A short rotating shaft for the idler end of a belt slide. Measure everything along it from the middle of the belt.

The pulley reaches 10 mm to each side and has a bore of 12.025 mm with a keyway for a 4 mm key, 16 long. Two bearings, 12 mm bore and 10 wide, sit at 10.5 to 20.5 on the near side and at 12 to 22 on the far side. A 0.5 mm spacer ring fills the gap between pulley and near bearing; the 2 mm gap on the far side is yours. The bearings are pressed on. The pulley has to slide on by hand.

The belt pulls sideways with up to 410 N, always from the same direction, while the shaft turns at up to 1,500 rpm. It passes on no drive torque. The order is for 1,000 a year, used in dry rooms.

The load turns round the shaft, so bending fatigue is the thing to check. With the bearings' middles 15.5 and 17 mm from the belt, the moment is 410 x 15.5 x 17 / 32.5 = 3,320 N mm. The largest circle left beside the keyway is 9.5 mm, which gives 39 N/mm². C45 steel carries that easily.

A collar, 15 across and 2 long, fills the far gap. The far bearing is pressed against it from its own end, and pulley, spacer and near bearing come from the other. Neither bearing has to be forced across the pulley's seat.

The shaft is turned between centres, its keyway is milled, and it is ground to 12.006. That presses into the bearings yet slides in the pulley's 12.025 bore. Reliefs 1.1 wide on both sides of the collar let the grinding wheel run out. The ends are flush with the bearings' outer faces.

Each end has a 60° centre hole, 3.35 across, with a 1.6 pilot hole beneath, 3.5 deep in all. A plain 90° cone, 3 across and 1.5 deep, wouldn't guide the shaft: a 60° centre touches only at its tip there. Here it bears on the cone's whole flank, and the pilot hole keeps its tip free.

The part in CadQuery (millimetres):

```python
"""Idler shaft."""

import cadquery as cq

LEAD_IN = 0.5
MAIN_FACE = 17
MAIN_FLANGE = 1.5
BEARING_BORE = 12
BEARING_W = 10
SHIM_T = 0.5
COLLAR_D, COLLAR_L = 15, 2  # between the pulley and the far bearing, so that each bearing goes on from its own end
COLLAR_FROM = MAIN_FACE / 2 + MAIN_FLANGE
NEAR_IN, FAR_IN = COLLAR_FROM + SHIM_T, COLLAR_FROM + COLLAR_L  # the bearings' faces, from the belt's middle
NEAR_OUT, FAR_OUT = NEAR_IN + BEARING_W, FAR_IN + BEARING_W
JOURNAL_D = BEARING_BORE + 0.006
RELIEF_D, RELIEF_W = 11.4, 1.1
CENTRE_D, PILOT_D, PILOT_DEEP = 3.35, 1.6, 3.5  # centre holes; the depth is from the shaft's end
CENTRE_DEEP = (CENTRE_D - PILOT_D) / 2 * 3**0.5  # of the 60° cone
KEY_L = 16
MAIN_KEY = (4, 2.5, 1.8)


def journals(near):
    """Radius and z from the near end, over the collar with a relief on each side, to the far journal's lead-in."""
    r, relief, collar = JOURNAL_D / 2, RELIEF_D / 2, COLLAR_D / 2
    return [(r - LEAD_IN, near), (r, near + LEAD_IN), (r, COLLAR_FROM - RELIEF_W), (relief, COLLAR_FROM - RELIEF_W), (relief, COLLAR_FROM), (collar, COLLAR_FROM),
            (collar, FAR_IN), (relief, FAR_IN), (relief, FAR_IN + RELIEF_W), (r, FAR_IN + RELIEF_W), (r, FAR_OUT - LEAD_IN)]


def shaft_keyway(key, shaft_d, z):
    """On the +x side of a shaft along z."""
    width, depth, _ = key
    return cq.Workplane("YZ", origin=(shaft_d / 2 - depth, 0, z)).slot2D(KEY_L, width, 90).extrude(width)


near = -NEAR_OUT
far_part = [(JOURNAL_D / 2 - LEAD_IN, FAR_OUT)]

far, centre, pilot = far_part[-1][1], CENTRE_D / 2, PILOT_D / 2
near_hole = [(0, near + PILOT_DEEP), (pilot, near + PILOT_DEEP), (pilot, near + CENTRE_DEEP), (centre, near)]
far_hole = [(centre, far), (pilot, far - CENTRE_DEEP), (pilot, far - PILOT_DEEP), (0, far - PILOT_DEEP)]
shaft = (
    cq.Workplane("XZ")
    .polyline([*near_hole, *journals(near), *far_part, *far_hole])
    .close()
    .revolve(360, (0, 0, 0), (0, 1, 0))
    .cut(shaft_keyway(MAIN_KEY, BEARING_BORE, 0))
)

result = shaft
```
